A thin steel bellows, 44 across with a 0.12 wall, seals the moving stem of a vacuum interrupter. Molten droplets from the contacts above would burn through it, so it needs a guard that travels with the stem.

Take the underside of the stem's collar as zero. The collar is 32 across and the stem below it 25.9. The bellows, 34 inside, hangs below and is brazed on at this joint, with up to 1 mm of guard between. The arc burns about 40 above, between contacts 56 across. Round the contacts and the collar stands a fixed tube of 65 bore, which ends at -11.5 with the contacts closed. A fixed cup's rim lies at -39 with the contacts closed, and the stem moves 11 down towards it. Keep at least 5 from the rim and 2 from the tube. Vacuum, brazed in a furnace. 3,600 a year.

Droplets fly down and outwards from a 56 mm contact, so the guard has to be a little wider than that and turn down round the top of the bellows. A cup 58 across and 17 deep does it. It leaves 3.5 mm to the fixed tube. Inside it is 56, which gives the bellows 6 mm all round. Open, its rim stands 11 mm above the fixed cup.

The floor has a 26 mm hole that slips onto the 25.9 stem and centres the cup. At 1 mm thick it fits between collar and bellows. The bellows' end lies just outside the 32 mm collar, so the floor is part of the vacuum wall: it is brazed tight to the collar above and to the bellows below, in one furnace run.

The cup is shallow for its width, so it can be drawn from 1 mm sheet, with an inside radius of 3 at the bend. At 3,600 a year a press tool costs less than turning away nearly a whole bar. 304L draws well and suits the vacuum and the braze.

CAD program (OpenSCAD, mm):

```openscad
// Bellows shield. Keeps the arc's spatter off the bellows.
// Drawn upside down: z = 0 is the face that lies on the collar, and z runs down the stem.

$fn = 192;

CUP_T = 1;
CUP_R = 3;
BELLOWS_SHIELD_D = 58;
STEM_D = 26;

diameter = BELLOWS_SHIELD_D;
hole = STEM_D;
height = 17;

wall = (diameter - CUP_T) / 2;

function arc(centre, radius, from, to, steps = 24) =
    [for (i = [0 : steps])
        let (angle = from + (to - from) * i / steps)
        centre + radius * [cos(angle), sin(angle)]];

// The section of the bent sheet: a flat floor that turns up into the wall.
module section() {
    inside = wall - CUP_T / 2;
    outside = wall + CUP_T / 2;
    bend = [inside - CUP_R, CUP_T + CUP_R];

    polygon(concat(
        [[hole / 2, 0]],
        arc(bend, CUP_R + CUP_T, -90, 0),
        [[outside, height], [inside, height]],
        arc(bend, CUP_R, 0, -90),
        [[hole / 2, CUP_T]]
    ));
}

rotate_extrude() section();
```
